- Hangs a drone's nozzle bar below a rotor arm.
- Datum: z = 0 on the arm's axis, z up.
- Upper socket, in the arm's clamp: 22 mm bore, mouth at z = -49, floor at z = -20.5.
- Lower socket, in the nozzle bar: 22 mm bore, 24.5 mm deep, floor at z = -251.5. The bar's middle is 8.5 mm below that. Both floors meet their bore in a 0.5 mm round.
- When the bar catches in a crop, 50 N pushes sideways on it, up to 185 mm from this part's axis.
- A spray hose is tied alongside. No liquid runs inside.
- The bar must never drop off or turn.
- Pesticide and daily washing; every gram flies.
- 40,000 a year.

Two sockets in line and a sideways push call for a plain round tube. Drawn 6061, 22 x 1 mm, needs only sawing to 230 mm, drilling and anodising. The floors are 231 mm apart, which leaves 0.5 mm at each end for the round in the socket's corner. The saw's tolerance therefore goes to the short side: 230 mm is the most.

The push acts 211 mm below the upper socket's mouth: 50 N x 0.211 m = 10.6 N m. The tube's section modulus is 331 mm³, so that gives 32 MPa. At the hole inside the socket it would be about 41 MPa if the socket took nothing off. A push at the bar's far end adds 9.3 N m of twist, or 14 MPa in shear. All are far below yield, so a thicker wall would only add mass.

Both ends are bonded, and one 4 mm rivet at each backs up the glue. Its 4.1 mm hole lies 14 mm from the end, well inside either socket. Both holes go through one wall only and are on the same side, so the drilling jig needs one direction.

CAD program (build123d, mm):

```python
"""Drop rod. z runs up from its lower end, which lies 251 mm below the arm's axis."""

import math
from collections import namedtuple
from functools import cache
from build123d import *

ROD_D = 22
ROD_WALL = 1
ROD_LENGTH = 230
ROD_RIVET = 14
Y = Vector(0, 1, 0)
CUT = Mode.SUBTRACT


def sin(degrees):
    return math.sin(math.radians(degrees))


def tan(degrees):
    return math.tan(math.radians(degrees))


def facing(at, direction):
    """The place at a point whose z runs in a direction."""
    return Plane(Vector(at), z_dir=Vector(direction)).location


def outline(points, radius=0, plane=Plane.XY):
    """A sketch through corner points, rounded by one radius or by one for each corner."""
    radii = radius if isinstance(radius, list) else [radius] * len(points)
    corners, edges, ends = [Vector(*point) for point in points], [], []
    for before, corner, after, r in zip(corners[-1:] + corners, corners, corners[1:] + corners[:1], radii):
        back, on = (before - corner).normalized(), (after - corner).normalized()
        half = back.get_angle(on) / 2
        ends.append((corner + back * (r / tan(half)), corner + (back + on).normalized() * (r / sin(half) - r), corner + on * (r / tan(half))) if r else (corner,))
    for bend, following in zip(ends, ends[1:] + ends[:1]):
        edges += [Edge.make_three_point_arc(*bend)] if bend[1:] else []
        edges.append(Edge.make_line(bend[-1], following[0]))
    return Face(Wire(edges)).locate(plane.location)


def turned(points, radius=0):
    """A body of revolution about z from (r, z) corners."""
    with BuildPart() as body:
        revolve(outline(points, radius, Plane.XZ), Axis.Z)
    return body.part


Bore = namedtuple("Bore", "at along d depth tap thread", defaults=(0, 0))


def drilled(at, along, d, depth):
    return Bore(Vector(at), Vector(along), d, depth)


@cache
def drill_shape(d, depth, tap, thread):
    mouth = [(d / 2, thread), (tap / 2, thread), (tap / 2, -0.5)] if tap else [(d / 2, -0.5)]
    return turned([(0, -0.5), (0, depth), (d / 2, depth - 0.3 * d), *mouth])


def drill(holes):
    """Cuts holes into the piece that is being built; the depth is that of the drill's point."""
    add([facing(hole.at, hole.along) * drill_shape(*hole[2:]) for hole in holes], mode=CUT)


def tube(d, wall, start, end, plane, holes):
    """A sawn and drilled length of round tube."""
    with BuildPart() as piece:
        with BuildSketch(plane.offset(start)):
            Circle(d / 2)
            Circle(d / 2 - wall, mode=CUT)
        extrude(amount=end - start)
        drill(holes)
    return piece.part


ROD_HOLES = [drilled((0, ROD_D / 2, z), -Y, 4.1, 5) for z in (ROD_RIVET, ROD_LENGTH - ROD_RIVET)]


@cache
def make_drop_rod():
    return tube(ROD_D, ROD_WALL, 0, ROD_LENGTH, Plane.XY, ROD_HOLES)


result = make_drop_rod()
```
